The nose of a robotic mower rests on two hollow rollers. This is the larger part of one roller; a cap closes its other end for good.

Datum: roller axis at the middle plane; z toward this part's outer end.

- Axle height above the ground: 43 mm.
- Axle: a fixed 8 mm rod. A 12 mm cross pin passes through it at z = 23, and its upright leg passes this end at z = 31.
- Bearing: 608 (8 x 22 x 7), from z = 15 to 22. A 22 mm tube from the middle bears on its outer ring.
- Cap: rim at z = -12, with an inner step of 41.2 mm radius, 2.2 deep.
- Shock load: 200 N upward; smaller pushes along the axle as it swivels.
- It rolls over turf and paving edges, and must not cut the lawn when it swivels.
- Rain, sun, grit.
- 40,000 a year.

The roller must be light, round-shouldered and weatherproof. ASA stands sun and rain, and welds well to a cap of the same material. Moulding gives the hollow form.

The barrel runs from the seam at z = -12 to z = 28, 3 mm short of the rod's leg. Its radius is 43 mm, and a 15 mm shoulder keeps it from cutting turf as it swivels. The wall is about 3.5 mm in the middle and thins toward the seam. There, a tongue 1.9 mm thick and 2 long enters the cap's step as a shear joint for welding. A shear joint of this size needs about 0.4 mm of overlap a side to melt, and a tongue of the step's own 41.2 mm radius would have none. The tongue's outer radius is therefore 41.6 mm, with the first 0.5 mm of its tip reduced to 41 mm to lead it into the cap; the other 1.5 mm melts its way in.

The bearing's seat is bored to 21.95 mm after moulding, for a light press fit. Under 200 N it sees 200 / (22 × 6.5) = 1.4 MPa. A 2 mm lip stops the bearing from moving outward, and the tube stops it inward. The lip's 16.8 mm hole clears the cross pin. Six ribs, 1.8 mm thick, tie the hub to the shell.

CAD program (build123d, mm):

```python
"""Roller barrel."""

from math import atan2, copysign, cos, radians, tan
from build123d import *

WALL = 3
ROLLER_R = 43
ROLLER_W = 56
ROLLER_SEAM = 12
ROLLER_RING = 20.5
ROLLER_BEARING_Z, ROLLER_LIP, ROLLER_SEAT = 15, 2, 21.95  # the seats are bored for a 608
SPACER_D = 22


def slope(angle):
    return tan(radians(angle))


def ring_of(count, start=0):
    return [start + 360 * k / count for k in range(count)]


def whole(half):
    """The corners of a symmetric outline, from its right half."""
    return [*half, *[(-p[0], *p[1:]) for p in reversed(half)]]


def outline(corners, r=0, grow=0, least=0.4):
    """A closed wire round corners (x, y) or (x, y, radius), moved outward by grow; no radius shrinks below least."""
    p = [Vector(c[0], c[1]) for c in corners]
    hand = copysign(1, sum(a.cross(b).Z for a, b in zip(p, p[1:] + p[:1])))
    arcs = []
    for k, c in enumerate(corners):
        a, b = (p[k] - p[k - 1]).normalized(), (p[(k + 1) % len(p)] - p[k]).normalized()
        turn = atan2(a.cross(b).Z, a.dot(b)) * hand
        out = (Vector(a.Y, -a.X) + Vector(b.Y, -b.X)).normalized() * hand
        tip, radius = p[k] + out * grow / cos(turn / 2), c[2] if len(c) > 2 else r
        radius = radius and max(radius + grow * copysign(1, turn), least)
        reach = radius * tan(abs(turn) / 2)
        arcs.append((tip - a * reach, tip - out * copysign(radius / cos(turn / 2) - radius, turn), tip + b * reach))
    edges = []
    for before, arc in zip(arcs[-1:] + arcs, arcs):
        edges.append(Edge.make_line(before[2], arc[0]))
        if (arc[2] - arc[0]).length > 1e-6:
            edges.append(Edge.make_three_point_arc(*arc))
    return Wire(edges)


def turned(profile, r=0):
    """A profile of (radius, z) revolved about z."""
    return Solid.revolve(Face(Plane.XZ * outline(profile, r)), 360, Axis.Z)


def across(profile, x0, x1, r=0, grow=0):
    """A profile of (y, z) extruded from x0 to x1."""
    return Solid.extrude(Face(Plane.YZ.offset(x0) * outline(profile, r, grow)), (x1 - x0, 0, 0))


def rib(at, heading, profile, t, root, draft=0.6, grow=0):
    """An upright plate whose profile (run, z) starts at a point and runs along a heading; it is t thick at z = root, and thins away from there."""
    zs, runs = [p[1] for p in profile], [p[0] for p in profile]
    side = [(t / 2 - abs(z - root) * slope(draft), z) for z in sorted({min(*zs, root) - 0.5, root, max(*zs, root) + 0.5})]
    wedge = Solid.extrude(Face(Plane.XZ.offset(1 - min(runs)) * outline(whole(side))), (0, max(runs) - min(runs) + 2, 0))
    return Pos(at[0], at[1]) * Rot(0, 0, heading - 90) * (across(profile, -t, t, grow=grow) & wedge).solid()


tongue = True

r, side, mouth, seat_end, seam = ROLLER_R, ROLLER_W / 2, ROLLER_BEARING_Z - 4, ROLLER_BEARING_Z + 7, ROLLER_SEAM
if tongue:
    joint = [(r - WALL - 0.3, -seam - 2), (r - 2, -seam - 2), (r - 2, -seam - 1.5), (r - 1.4, -seam - 1.5), (r - 1.4, -seam),  # behind its lead-in, the tongue overlaps the cap's step by 0.4
             (r - 0.9, -seam), (r - 0.5, 0.5 - seam), (r - 0.3, 0), (r, 0)]
else:
    joint = [(r - WALL - 0.5, seam + 2.2), (r - 1.8, seam + 2.2), (r - 1.8, seam), (r - 0.4, seam)]
with BuildPart() as half:
    add(turned([*joint, (r - 0.9, side, 15), (ROLLER_RING + 0.4, side), (ROLLER_RING, side - 0.5), (ROLLER_RING - 0.4, side), (11, side, 1), (10.3, seat_end + ROLLER_LIP), (8.4, seat_end + ROLLER_LIP),
                (8.4, seat_end + 0.4), (9.5, seat_end + 0.4), (9.5, seat_end), (ROLLER_SEAT / 2, seat_end), (ROLLER_SEAT / 2, ROLLER_BEARING_Z + 0.5), (SPACER_D / 2 + 0.2, ROLLER_BEARING_Z),
                (SPACER_D / 2 + 0.25, mouth + 0.6), (SPACER_D / 2 + 0.7, mouth), (13.6, mouth), (13.9, side - WALL, 1), (r - 1 - WALL, side - WALL, 10.3)]))
    add([rib((0, 0), a, [(13, ROLLER_BEARING_Z), (r - 3.4, 16.5), (r - 4, 20.5), (r - 8, side - 3.5), (r - 16, side - 2), (13, side - 2)], 1.8, side - 2) for a in ring_of(6)])

result = half.part
```
